One phase of a 230 V servo motor needs a conductor from its plug contact to a spring receptacle in the stator, for 3.7 A continuously and 10 A in bursts. With the receptacle's axis as x = y = 0 and the socket's underside as z = 0, the receptacle takes a 1 mm pin, silver on silver, from z = -8.8 to -12; the contact has a 1 mm crimp eye along x at (3.9, -10.5, 1.8). Another phase's contact, 1.8 mm thick, stands at (3.9, -5.5), and the end of its own 1 mm wire sticks out of it to (3.1, -7.3), level with the eye. An earthed brass bush, 5 mm across at that height, stands at (-4.7, -2.25). Plastic is moulded round all of it afterwards, down to z = -8.6, below which the conductor's tip stays bare. The moulding then enters the earthed frame at z = -1.2, through a slot 3.5 mm wide whose round end is centred on the receptacle's axis; yearly need 20,000.

A straight run from eye to receptacle would pass the other phase's contact with only 0.3 mm of plastic between them, and would touch the end of that phase's wire. So the conductor leaves the eye sideways, turns, runs back along x = 0 and then turns down. That keeps 2.5 mm of plastic to the neighbour's contact, 2.2 mm to the end of its wire and 1.7 mm to the earthed bush. The frame is nearer: 1.25 mm from the wire in the slot, at least 0.8 mm of it plastic. Receptacle and slot set that, whatever the route.

Both ends ask for 1 mm round, so it is one piece of 1 mm wire with two bends of 1.5 mm radius, and no joint between contact and stator. C260 brass is stiff enough to push into a spring receptacle and ductile enough to bend. About 28 mm of it has 2 milliohms, which at 3.7 A makes 0.03 W.

The wire goes 1.3 mm past the contact's centre, so that the crimp grips it across the full eye. A 0.2 mm chamfer helps the tip into the receptacle, and 3 µm of silver matches the receptacle's plating.

The part in build123d (millimetres):

```python
"""Long link."""

from build123d import *

FLANGE_W = 60
AXIS_H = FLANGE_W / 2
PAD_TOP = 30.2
PHASE_Z, PHASE_PITCH, LINK_D, LINK_GRIP = 37.2, 6.4, 1, 3.2
RECEPTACLE_L = 4.8
WELL_FLOOR = 22.6
PHASE_PAD_Y = WELL_FLOOR - RECEPTACLE_L + 0.5
SHEET_GAP = 1.2
POWER_Y, POWER_Z = 31.2, AXIS_H + PAD_TOP + SHEET_GAP
BLOCK_Y = -2
CONTACT_PITCH = 5
LINK_Z = 1.8
LINK_R = 1.5
LINK_PAST = 1.3
LINK_POINT = 0.2


def corners(x, y):
    return [(x, y), (-x, y), (-x, -y), (x, -y)]


PHASE_PADS = [(k * PHASE_PITCH, PHASE_PAD_Y) for k in (1, 0, -1)]
CONTACTS = [(x, BLOCK_Y + y) for x, y in corners(CONTACT_PITCH / 2, CONTACT_PITCH / 2)]  # W, V, U, earth
TAILS = [(x, PHASE_Z - POWER_Y) for x, _ in PHASE_PADS]  # W, V, U
LINK_BEND, LINK_END = (0, 0, LINK_Z), (0, 0, AXIS_H + WELL_FLOOR - LINK_GRIP - POWER_Z)
LONG_LINK = [(x, CONTACTS[2][1] - TAILS[2][1], LINK_Z) for x in (CONTACTS[2][0] - TAILS[2][0] + LINK_PAST, 0)] + [LINK_BEND, LINK_END]
points = LONG_LINK

with BuildPart() as wire:
    with BuildLine() as path:
        FilletPolyline(*points, radius=LINK_R)
    with BuildSketch(Plane(origin=points[0], z_dir=Vector(points[1]) - Vector(points[0]))):
        Circle(LINK_D / 2)
    sweep(path=path.wire())
    chamfer(wire.faces().filter_by(GeomType.PLANE).edges(), LINK_POINT)

result = wire.part
```
